Carries a 9.5 kg vacuum pump on rubber feet and bolts it into a rack. Heights in mm above the bench; z rearward from the frame's front face; x from the middle.
- Frame: two flat lands facing down at height 24.2, from x = 15.5 to 47 on both sides, each with M5 holes at x = 33.5, z = 44 and 95.
- A cable runs under the frame between the lands, within 22 of the middle.
- Behind z = 117 a cover 90 wide hangs down to height 7.6.
- In front of z = 2.5 another cover, 140 wide, hangs down to height 13.
- Rack: four M6 screws at x = ±63.5, z = 37 and 139, with adjustment along z.
- Feet: pads 4 high and 11.5 wide, with stems for a 4 mm hole in 3 mm sheet.
- At most 155 wide.
- Need: 5,000 a year.

The frame sits 17 mm above the sheet, while the cover behind it leaves only 0.6 mm over it. So the plate stays flat at the back and rises at the front: two ledges are bent up and inward from one piece of 3 mm 5052 sheet, an alloy that bends without cracking. The inside radius is one thickness. No spacers or welds are needed.

A relief slot 4 mm wide runs across the plate where the ledges end, so the bends do not tear into the flat part. The ledges reach in to x = 25 and leave 50 mm for the cable.

Their holes are 6 mm for M5 screws, since two bends in a row add up their errors. The rack slots are 17 x 7 mm, long along the pump. The plate is 140 x 169 mm, and the feet sit near its corners, 153 mm apart along the pump.

CAD program (CadQuery, mm):

```python
"""Base plate.

Drawn about the pump's shaft, 94 above the bench: Y is up from the shaft, X across,
and Z forward from the frame's front face, so the brief's z is -Z here.
"""

import cadquery as cq

SHAFT_H = 94
LAND_Y = -69.8
BASE_HOLE = 6
BASE_SCREWS = [(z, x) for z in (-44, -95) for x in (-33.5, 33.5)]
RIM_Z = -2.5
FRONT_Z = 91
BASE_W, BASE_L, BASE_T, BASE_R, FOOT_H = 140, 169, 3, 7, 4
BASE_Y, BASE_FRONT = FOOT_H - SHAFT_H, RIM_Z - 0.5
RISER_X, LEDGE_X, RELIEF_Z, RELIEF = 45, 25, -118.5, (104, 4)
MOUNT_X, MOUNT_Z, MOUNT_SLOT, FOOT_Z = 63.5, (FRONT_Z - 128, FRONT_Z - 230), (17, 7), (-10, -163)
FEET = [(z, x) for z in FOOT_Z for x in (-MOUNT_X, MOUNT_X)]
MOUNTS = [(z, x) for z in MOUNT_Z for x in (-MOUNT_X, MOUNT_X)]


def base_outline(opening):
    """The base in plan, cut away to half-width opening in front of the bend relief."""
    return (
        cq.Sketch()
        .push([(BASE_FRONT - BASE_L / 2, 0)])
        .rect(BASE_L, BASE_W)
        .reset()
        .vertices()
        .fillet(BASE_R)
        .reset()
        .push([(RELIEF_Z + BASE_L / 2, 0)])
        .rect(BASE_L, 2 * opening, mode="s")
        .reset()
        .push([(RELIEF_Z, 0)])
        .slot(RELIEF[0] - RELIEF[1], RELIEF[1], angle=90, mode="s")
        .reset()
        .push(MOUNTS)
        .slot(MOUNT_SLOT[0] - MOUNT_SLOT[1], MOUNT_SLOT[1], mode="s")
        .reset()
        .push(FEET)
        .circle(2, mode="s")
        .reset()
    )


t, top = BASE_T, BASE_Y + BASE_T

# bent up and inward, inside radius one thickness
ledge = (
    cq.Workplane("XY", origin=(0, 0, BASE_FRONT))
    .moveTo(RISER_X + 2 * t, BASE_Y)
    .lineTo(RISER_X + t, BASE_Y)
    .tangentArcPoint((RISER_X - t, top + t), relative=False)
    .lineTo(RISER_X - t, LAND_Y - 2 * t)
    .tangentArcPoint((RISER_X - 2 * t, LAND_Y - t), relative=False)
    .lineTo(LEDGE_X, LAND_Y - t)
    .lineTo(LEDGE_X, LAND_Y)
    .lineTo(RISER_X - 2 * t, LAND_Y)
    .tangentArcPoint((RISER_X, LAND_Y - 2 * t), relative=False)
    .lineTo(RISER_X, top + t)
    .tangentArcPoint((RISER_X + t, top), relative=False)
    .lineTo(RISER_X + 2 * t, top)
    .close()
    .extrude(-(BASE_FRONT - RELIEF_Z - RELIEF[1] / 2))
)

screws = (
    cq.Workplane("ZX", origin=(0, LAND_Y - t, 0))
    .pushPoints(BASE_SCREWS)
    .circle(BASE_HOLE / 2)
    .extrude(t)
)

base = (
    cq.Workplane("ZX", origin=(0, BASE_Y, 0))
    .placeSketch(base_outline(RISER_X + t))
    .extrude(t)
    .union(ledge)
    .union(ledge.mirror("YZ"))
    .cut(screws)
)

result = base
```
